Design the body of a 5 t drive wheel that is also the case for its planetary gears. Stations are from the wheel's middle, plus toward the motor.

- Tread: polyurethane poured on, Ø460 outside, 186 mm wide, at least 20 mm thick. It must not creep sideways under 20 kN.
- Covers: one each end, Ø349.92 pilot seating at ±85, twelve M8 × 25 on a 328 mm circle from 15°, 18 mm into the hub. Each seals on an O-ring of 303 mm bore and 3 mm cord.
- Ring gears: Ø295.92, tooth roots at Ø261.25. One starts at +24 and goes outward, held by four M8 from 22.5°; the other starts at +7 and goes the opposite way, held by eight M8 from 0°. All are on a 279 mm circle and enter 15.5 mm.

Load: 49 kN radial and 2,500 N·m peak. Semi-fluid grease inside. Volume: 200 a year.

From solid steel this would be a 197 kg blank for a part of about 90 kg. At 200 a year a pattern is the better buy, so it is sand cast in ductile iron, which also takes the wheel's shocks and holds threads well. Seats, faces and rim are milled, and the seats are ground.

Inside, a rib from +7 to +24 carries both ring gears back to back, with all twelve threads through its 17 mm. Its bore is Ø262, just clear of the tooth roots. The gears centre in Ø296 seats and the covers in Ø350, 8 mm deep. Face grooves 2.3 mm deep squeeze the O-rings, and the cover threads run 21 mm.

The rim keys the tread. A Ø414 crown leaves 23 mm of polyurethane; over the last 10 mm at each end it drops to Ø384, so the tread wraps round its sides. Four grooves, 10 wide and 2 deep, add grip.

The model, in CadQuery:

```python
"""Hub."""

import math
import cadquery as cq

PITCH = {5: 0.8, 6: 1, 8: 1.25, 10: 1.5, 12: 1.75}  # ISO 261 coarse threads
TAP_DRILL = {5: 4.2, 6: 5, 8: 6.8, 10: 8.5, 12: 10.2}
CORD, GROOVE_W, GROOVE_DEPTH = 3, 4, 2.3  # O-ring cord and its face groove
LEAD_IN = 0.5
WHEEL_W = 186
HUB_D = 384
HUB_END = WHEEL_W / 2
COVER_D = 350
COVER_SEAT = 85
RING_GEAR_D, RIB_D, RIB_FROM, RIB_TO = 296, 262, 7, 24
CROWN_D, CROWN_END, CROWN_EDGE = 414, 83, 2  # the tread wraps round this crown's sides, and is 23 thick over it, which the mould cures without voids
RIM_GROOVES, RIM_GROOVE_W, RIM_GROOVE_DEPTH = (-60, -20, 20, 60), 10, 2  # they key the poured tread
HUB_IN = (-HUB_END, (COVER_D, -COVER_SEAT), (RING_GEAR_D, RIB_FROM), (RIB_D, RIB_TO), (RING_GEAR_D, COVER_SEAT), (COVER_D, HUB_END))
HUB_ORING, COVER_PCD, COVER_SCREWS, COVER_THREAD = 303, 328, 12, 21
RING_GEAR_PCD = 279


def polar(r, angle):
    return r * math.cos(math.radians(angle)), r * math.sin(math.radians(angle))


def angles(count, start=0):
    return [start + 360 * k / count for k in range(count)]


def bolt_circle(pcd, count, start=0):
    return [polar(pcd / 2, a) for a in angles(count, start)]


COVER_BOLTS = bolt_circle(COVER_PCD, COVER_SCREWS, 15)
RING2_BOLTS, RING1_BOLTS = bolt_circle(RING_GEAR_PCD, 8), bolt_circle(RING_GEAR_PCD, 4, 22.5)


def corners(steps, edge=LEAD_IN, inside=False):
    """The (diameter, z) corners of a stepped shaft or bore, with every outside edge chamfered."""
    z, rows = steps[0], steps[1:]
    into = 1 if inside else -1
    points = []
    for k, (d, end) in enumerate(rows):
        before, after = [edge if not 0 <= n < len(rows) else min(edge, max(into * (rows[n][0] - d) / 2, 0)) for n in (k - 1, k + 1)]
        for point in ((d + 2 * into * before, z), (d, z + before), (d, end - after), (d + 2 * into * after, end)):
            if not points or math.dist(point, points[-1]) > 1e-6:
                points.append(point)
        z = end
    return points


def turned(points):
    """A half section through (diameter, z) corners, revolved about Z."""
    return cq.Workplane("XZ").polyline([(d / 2, z) for d, z in points]).close().revolve(360, (0, 0), (0, 1))


def band(inner, outer, z, height):
    """A plain ring."""
    return turned([(inner, z), (outer, z), (outer, z + height), (inner, z + height)])


def oring_groove(bore, z):
    """A face groove for an O-ring of that bore, from z upward."""
    return band(bore + CORD - GROOVE_W, bore + CORD + GROOVE_W, z, GROOVE_DEPTH)


def drill(points, z, d, depth):
    """Holes down from the face at height z."""
    return cq.Workplane("XY", origin=(0, 0, z)).pushPoints(points).circle(d / 2).extrude(-depth)


def core_depth(size, thread):
    return thread + 3 * PITCH[size]


def tap(points, z, size, thread):
    """Blind tapped holes, drilled three pitches deeper."""
    return drill(points, z, size, thread).union(drill(points, z, TAP_DRILL[size], core_depth(size, thread)))


def rim_corners():
    """Where hub and tread meet, from end to end."""
    half = [(HUB_D, HUB_END), (HUB_D, CROWN_END), (CROWN_D - 2 * CROWN_EDGE, CROWN_END), (CROWN_D, CROWN_END - CROWN_EDGE)]
    return [(d, -z) for d, z in half] + half[::-1]


def rim_groove(z):
    return band(CROWN_D - 2 * RIM_GROOVE_DEPTH, CROWN_D + 2, z - RIM_GROOVE_W / 2, RIM_GROOVE_W)


hub = turned(rim_corners() + corners(HUB_IN, inside=True)[::-1])
for z in RIM_GROOVES:
    hub = hub.cut(rim_groove(z))
for z in (COVER_SEAT - GROOVE_DEPTH, -COVER_SEAT):
    hub = hub.cut(oring_groove(HUB_ORING, z))
cover_holes = tap(COVER_BOLTS, COVER_SEAT, 8, COVER_THREAD)
hub = hub.cut(cover_holes).cut(cover_holes.mirror("XY"))
hub = hub.cut(drill(RING2_BOLTS + RING1_BOLTS, RIB_TO, 8, RIB_TO - RIB_FROM))

result = hub
```
